- It closes the lower end of a burette's metal guard and holds the glass cylinder up against the valve.
- Datum: the guard's lower rim. From there the guard has an M38 x 1 internal thread, 11 mm deep.
- The glass is 20 mm in diameter and ends 9 mm above the datum. It must be centred and must rest on a rubber ring of 17 mm bore and 1.5 mm cord.
- A tube, 36 mm outside and 32 mm inside, stands on the part at 11 mm height.
- The piston, 16.6 mm over its seals, is withdrawn downward through the part.
- Piston friction pulls the glass down with about 57 N.
- It is turned with a key from below when the burette is cleaned.
- Titrant drips. 1,500 a year.

Titrant runs over this piece, and it needs a thread, a recess and a grip for a key. Glass-filled polypropylene resists the liquids, is stiffer than the plain grade, and comes from the mould with all three.

The hole is 17 mm, so the piston passes. Above it, a recess 20.3 to 20.5 mm wide centres the glass. Its floor lies at 7.8 mm, which leaves 1.2 mm for the 1.5 mm rubber ring. The 0.3 mm of squeeze cushions the glass and takes up its length tolerance.

A solid ring from 17 to 38 mm in diameter would sink and warp as it cooled. I core it from below, so that the walls are about 2.6 to 3 mm. Four ribs, about 2 mm thick, bridge the hollow and give the key something to push on. The 57 N spreads over the whole M38 thread and doesn't govern any size.

The model, in build123d:

```python
"""Locking screw."""

from build123d import *

def turned(profile):
    """A body of revolution from (r, z) points; a third number rounds that corner."""
    with BuildPart() as body:
        with BuildSketch(Plane.XZ) as section:
            Polygon(*[p[:2] for p in profile], align=None)
            for r, z, radius in [p for p in profile if len(p) == 3]:
                fillet(section.vertices().sort_by_distance((r, z))[0], radius)
        revolve(axis=Axis.Z)
    return body.part


def slab(x0, x1, y0, y1, z0, z1, draft=0.0, r=0):
    """A block with these sides at z0, narrowing toward z1 by the draft."""
    with BuildPart() as body:
        with BuildSketch(Plane.XY.offset(z0)), Locations(((x0 + x1) / 2, (y0 + y1) / 2)):
            RectangleRounded(x1 - x0, y1 - y0, r) if r else Rectangle(x1 - x0, y1 - y0)
        extrude(amount=z1 - z0, taper=draft)
    return body.part


with BuildPart() as nut:  # its recess centres the glass
    add(turned([(8.6, 0), (11.2, 0), (11.3, 5), (12.9, 5), (13, 8), (16, 8), (16.2, 0), (19, 0), (19, 10.5), (18, 11), (10.25, 11), (10.15, 7.8), (8.5, 7.8)]))
    with PolarLocations(13.7, 4):  # ribs for the key
        add(slab(-3.2, 3.2, -1.1, 1.1, 8.5, 0, 1))

result = nut.part
```
